- The user sets a laboratory shaker's speed with this part, by turning a potentiometer through 270 degrees.
- Datum: the panel's face, on the shaft's axis. A film on the face is 0.2 mm thick and must not be rubbed.
- The shaft is 6 mm across and 4.5 mm over its flat. The flat runs from 1 mm above the face to the shaft's end at 8 mm.
- A scale is marked round the shaft from a radius of 16.75 mm outward and must stay visible.
- A bright disc, 27 mm across and 2 mm thick, goes on top and carries the pointer.
- Turning takes up to 30 N mm. There must be no play on the shaft, as the pointer shows the setting.
- Wiped with detergent and 70% ethanol; 5 to 40 °C.
- 1,500 a year are needed.

Play between knob and shaft would show as a wrong speed, so the hub grips the shaft by spring force. Its D-shaped bore is 5.92 mm wide, slightly under the shaft. A 1.2 mm slit divides the hub and lets it open, and a bought spring ring round its lowest 2.5 mm, 9.5 mm in diameter, closes it again. No set screw is needed, and the side stays smooth for wiping.

The bore is 6.5 mm deep. When the shaft's end meets its ceiling, the rim stands 1.5 mm above the face, 1.3 mm clear of the film.

The rim is 30 mm across, which leaves 1.75 mm to the scale. Turning takes 30 / 15 = 2 N there. The side tapers to 27 mm at the top, to match the disc, which is glued on.

It is moulded in ABS. The inside is hollow, with a skirt of about 2 mm and a 2.5 mm top, as a solid knob would sink. Ethanol on the stressed hub is to be tested.

The model, in CadQuery:

```python
"""Knob. Its rim is at z = 0, which lies 1.5 mm above the panel's face."""

import math

import cadquery as cq

WALL = 2.5
KNOB_H = 9
KNOB_D = 30
CAP_D = 27
KNOB_HUB, KNOB_RING_H = 9.5, 2.5


def flatted(diameter, flat, low, high):
    """A D-shaft whose flat lies that far from the axis, toward +x."""
    half = math.sqrt((diameter / 2) ** 2 - flat**2)
    return (
        cq.Workplane("XY", origin=(0, 0, low))
        .moveTo(flat, -half)
        .threePointArc((-diameter / 2, 0), (flat, half))
        .close()
        .extrude(high - low)
    )


foot, crown, ceiling = KNOB_D / 2, CAP_D / 2, KNOB_H - WALL

profile = (
    cq.Sketch()
    .polygon(
        [
            (0, 0),
            (KNOB_HUB / 2, 0),
            (KNOB_HUB / 2, KNOB_RING_H),
            (4.9, ceiling),
            (crown - 1.6, ceiling),
            (foot - 2, 0),
            (foot, 0),
            (foot, 1),
            (crown, KNOB_H),
            (0, KNOB_H),
            (0, 0),
        ]
    )
    .vertices(cq.selectors.NearestToPointSelector((4.9, ceiling, 0)))
    .fillet(0.6)
    .reset()
    .vertices(cq.selectors.NearestToPointSelector((crown - 1.6, ceiling, 0)))
    .fillet(1)
    .reset()
)

knob = cq.Workplane("XZ").placeSketch(profile).revolve(360, (0, 0, 0), (0, 1, 0))
knob = knob.cut(flatted(5.92, 1.46, 0, ceiling))  # for a 6 x 4.5 D-shaft

# a spring ring closes the slit hub
slit = cq.Workplane("XY").rect(1.2, 12).extrude(ceiling - 1, taper=1)
knob = knob.cut(slit)

result = knob
```
